A drone's zoom camera sits in a case split along its middle plane, x = 0. Design the half on the -x side, which runs on a bearing; the other half is driven by a motor. The pitch axis is x and the lens looks to -y.

- Camera: a block 28 x 28 mm, from y = -6 to 26, with a 27 mm barrel forward to -26.
- Window: 35 mm across and 1.5 mm thick, just ahead of the barrel.
- Yoke: its inner face is at x = -38. A 4 mm pin on the axis carries a 684 bearing, 9 mm outside and 4 mm wide, which this half holds.
- Stop pin: 3 mm thick, 9.5 mm above the axis, it stands 3 mm out of the yoke. The camera must tilt 90 degrees down and 30 up.
- Two 2.2 x 9.5 mm tapping screws join the halves from this side, at y = 4, z = ±19.

It works outdoors. One per aircraft, 100 a year.

The case is a rounded body about the lens axis with a 28 mm boss out to the yoke. Hollow, with a cross boss and an arc-shaped groove, it suits PA12 powder printing, and at this number no mould pays.

Inside, camera and barrel have 0.2 mm or more to each side. Lengthwise, the room runs from y = -6.1 to 26.5, which makes it 32.6 mm long, and the window's groove is 2 mm wide. Powder printing holds about ±0.3 mm, so they may come out at 32.3 and 1.7 mm, and still take the 32 mm block and the 1.5 mm glass. A room 32.2 mm long may come out at 31.9, and a groove 1.7 mm wide at 1.4, and neither would do. Camera and window are glued into the other half, so this play doesn't let them rattle. That half's designer is asked for the same 32.6 mm room and 2 mm groove. The body swells to 25 mm radius near the middle, so the block's rear corners keep about 2 mm of wall. A groove behind the front lip holds the window.

The boss ends 0.5 mm from the yoke. Its bearing seat is 9.03 mm, for a glued fit. Printing isn't that accurate, so the part gets a milling step. A 7 mm hole behind the seat leaves a shoulder for the outer ring only.

The stop pin runs in a groove 3.4 mm wide and 3 mm deep, which ends the tilt at 95 degrees down and 35 up, 5 beyond the need. The screw heads sink into 4.8 mm wells and grip 3 mm of nylon.

CAD program (CadQuery, mm):

```python
"""Camera pivot shell."""

import math
import cadquery as cq

MOTOR_D = 28
MOTOR_H = 16
PITCH_RANGE = (-95, 35)
STOP_PIN_D, STOP_PIN_R, STOP_GROOVE = 3, 9.5, (3.4, 3)  # the pitch stop
YOKE_X = 38
CAMERA_BLOCK, CAMERA_FRONT, CAMERA_GLASS_D, SHELL_SCREW = 28, -30, 35, (4, 19)
CAMERA_RINGS = (-24, -19)
PIVOT_D = 9
PIVOT_W = 4
GLUE_PLAY = 0.03

CAMERA_BOSS = YOKE_X - MOTOR_H
SHELL_SCREWS = [(SHELL_SCREW[0], s * SHELL_SCREW[1]) for s in (1, -1)]


def turned(points):
    """A half section (radius, y) turned about y."""
    return cq.Workplane("XY").polyline(points).close().revolve(360, (0, 0, 0), (0, 1, 0))


def camera_shell():
    """Both shells as one body, turned about the lens axis, y; the origin lies on the pitch axis."""
    shell = (
        cq.Workplane("XY")
        .polyline([(20, -15), (20, CAMERA_FRONT + 1), (19, CAMERA_FRONT), (0, CAMERA_FRONT), (0, 37), (12, 37)])
        .spline([(22, 27), (25, 8), (23.5, -7), (20, -15)], includeCurrent=True)
        .close()
        .revolve(360, (0, 0, 0), (0, 1, 0))
    )
    for y in CAMERA_RINGS:
        shell = shell.cut(turned([(19.4, y), (19.4, y + 1), (21, y + 1), (21, y)]))
    shell = shell.union(
        cq.Workplane("YZ", origin=(0.5 - YOKE_X, 0, 0)).circle(MOTOR_D / 2).extrude(YOKE_X - 0.5 + CAMERA_BOSS)
    )
    shell = shell.cut(cq.Workplane("YZ", origin=(CAMERA_BOSS, 0, 0)).circle(MOTOR_D / 2 + 0.6).extrude(10))
    room = [(0, CAMERA_FRONT), (CAMERA_GLASS_D / 2 - 1, CAMERA_FRONT), (CAMERA_GLASS_D / 2 - 1, CAMERA_FRONT + 1.4), (CAMERA_GLASS_D / 2 + 0.15, CAMERA_FRONT + 1.4),
            (CAMERA_GLASS_D / 2 + 0.15, CAMERA_FRONT + 3.4), (CAMERA_BLOCK / 2 + 0.2, CAMERA_FRONT + 3.4), (CAMERA_BLOCK / 2 + 0.2, 0), (0, 0)]
    shell = shell.cut(turned(room))
    return shell.cut(
        cq.Workplane("XY").box(CAMERA_BLOCK + 0.4, 32.6, CAMERA_BLOCK + 0.4).translate((0, 10.2, 0))
    )


def polar(radius, angle):
    return radius * math.cos(math.radians(angle)), radius * math.sin(math.radians(angle))


shell = camera_shell().intersect(cq.Workplane("YZ").rect(100, 100).extrude(-YOKE_X))

pivot = cq.Workplane("YZ", origin=(0.5 - YOKE_X, 0, 0))
shell = shell.cut(pivot.circle((PIVOT_D + GLUE_PLAY) / 2).extrude(PIVOT_W))
shell = shell.cut(pivot.circle(PIVOT_D / 2 - 1).extrude(YOKE_X))

play = math.degrees((STOP_GROOVE[0] - STOP_PIN_D) / 2 / STOP_PIN_R)
start, end = 90 + PITCH_RANGE[0] + play, 90 + PITCH_RANGE[1] - play
middle = (start + end) / 2
inner, outer = STOP_PIN_R - STOP_GROOVE[0] / 2, STOP_PIN_R + STOP_GROOVE[0] / 2
groove = (  # the stop pin runs in it
    cq.Workplane("YZ", origin=(0.5 - YOKE_X, 0, 0))
    .moveTo(*polar(outer, start))
    .threePointArc(polar(outer, middle), polar(outer, end))
    .tangentArcPoint(polar(inner, end), relative=False)
    .threePointArc(polar(inner, middle), polar(inner, start))
    .tangentArcPoint(polar(outer, start), relative=False)
    .close()
    .extrude(STOP_GROOVE[1])
)
shell = shell.cut(groove)

for d, x in ((2.5, 0), (4.8, -3)):
    shell = shell.cut(
        cq.Workplane("YZ", origin=(x, 0, 0)).pushPoints(SHELL_SCREWS).circle(d / 2).extrude(-20)
    )

result = shell
```
